Please design the small omnidirectional antenna that ends the mast of a spacecraft display model. It should look like a slim black point.

The mast's last section is a straight music wire, 1.5 mm in diameter with a 0.2 mm chamfer on its end. Take that end as zero: the part may reach 6 mm beyond it and 5 mm back down the wire. It is fixed for good.

Children will handle the model, so the point must not prick. A sleeve may catch it with 2 N sideways. The mast below is slender, so weight up here is unwelcome. We build 24 a year.

Black ABS rod needs no paint, is light and turns cleanly in one chucking, so I use it for this point.

The shape is an ogive 5.6 mm long, 3.4 mm across at its base and about 2.6 mm at half its length. Its end is rounded to a radius of 0.75 mm, because a flat of 0.4 mm is still too sharp for children: such a point enters the 1.02 mm opening of the gauge for sharp points on toys by 0.8 mm, and 0.5 mm counts as sharp. The rounding lets it in by only 0.2 mm and makes the tip 0.9 mm shorter than the flat would. A base a little over twice the wire's diameter reads as a separate antenna and leaves room for a wall.

The wire enters a drilled hole of 1.55 mm, 2.5 mm deep, and is glued there; 3.1 mm of the tip then stands beyond the wire's end. The wall is 0.9 mm just inside the mouth and still 0.6 mm at the hole's floor. A snag of 2 N at the point gives 8.7 N mm at the middle of the hole, which its length takes as 4 to 6 N near each end. A 0.3 mm lead-in guides the wire and holds a little glue.

CAD program (CadQuery, mm):

```python
"""Mast tip. z = 0 is its base, 2.5 mm back down the wire from the brief's zero; z runs toward the point."""

import cadquery as cq

WIRE_PLAY = 0.05  # play of a wire or tube in its drilled hole
LEAD_IN = 0.3
TIP_WAIST = 0.72  # share of its diameter that a tip has at half its length, before its end is rounded
TIP_LAND = 0.4  # diameter of the flat that the rounding takes off
TIP_ROUND = 0.75  # radius of the end, so that it doesn't prick
TIP_HOLE_L = 2.5
MAST_ROD_D = 1.5
MAST_TIP_D, MAST_TIP_L = 3.4, 6.5  # the length before rounding, which leaves 5.6


def make_bore(d, depth):
    """The room of a bore that rises from z = 0, with the lead-in at its mouth."""
    return (
        cq.Workplane("XZ")
        .polyline([(0, 0), (d / 2 + LEAD_IN, 0), (d / 2, LEAD_IN), (d / 2, depth), (0, depth)])
        .close()
        .revolve(360, (0, 0, 0), (0, 1, 0))
    )


def tip_arc(d, length):
    return (d / 2, 0), (TIP_WAIST * d / 2, length / 2), (TIP_LAND / 2, length)


def end_round(base, middle, point):
    """The arc that rounds the end: from where it touches the ogive's own arc, through its middle, to the axis."""
    (x0, _), (x, z), (x2, z2) = base, middle, point
    near, far, half = x0 - x, x2 - x, z2 - z  # the middle lies at half the height
    # From the middle to the centre of the ogive's arc
    dx = (near ** 2 + far ** 2 + 2 * half ** 2) / (2 * (near + far))
    dz = (far ** 2 + half ** 2 - 2 * dx * far) / (2 * half)
    centre, radius = cq.Vector(x + dx, z + dz), cq.Vector(dx, dz).Length
    ball = cq.Vector(0, centre.y + ((radius - TIP_ROUND) ** 2 - centre.x ** 2) ** 0.5)
    out, up = (ball - centre).normalized(), cq.Vector(0, 1)
    return [ball + direction * TIP_ROUND for direction in (out, (out + up).normalized(), up)]


base, middle, point = tip_arc(MAST_TIP_D, MAST_TIP_L)
end = end_round(base, middle, point)

result = (
    cq.Workplane("XZ")
    .moveTo(*base)
    .threePointArc(middle, end[0])
    .threePointArc(end[1], end[2])
    .lineTo(0, 0)
    .close()
    .revolve(360, (0, 0, 0), (0, 1, 0))
    .cut(make_bore(MAST_ROD_D + WIRE_PLAY, TIP_HOLE_L))
)
```
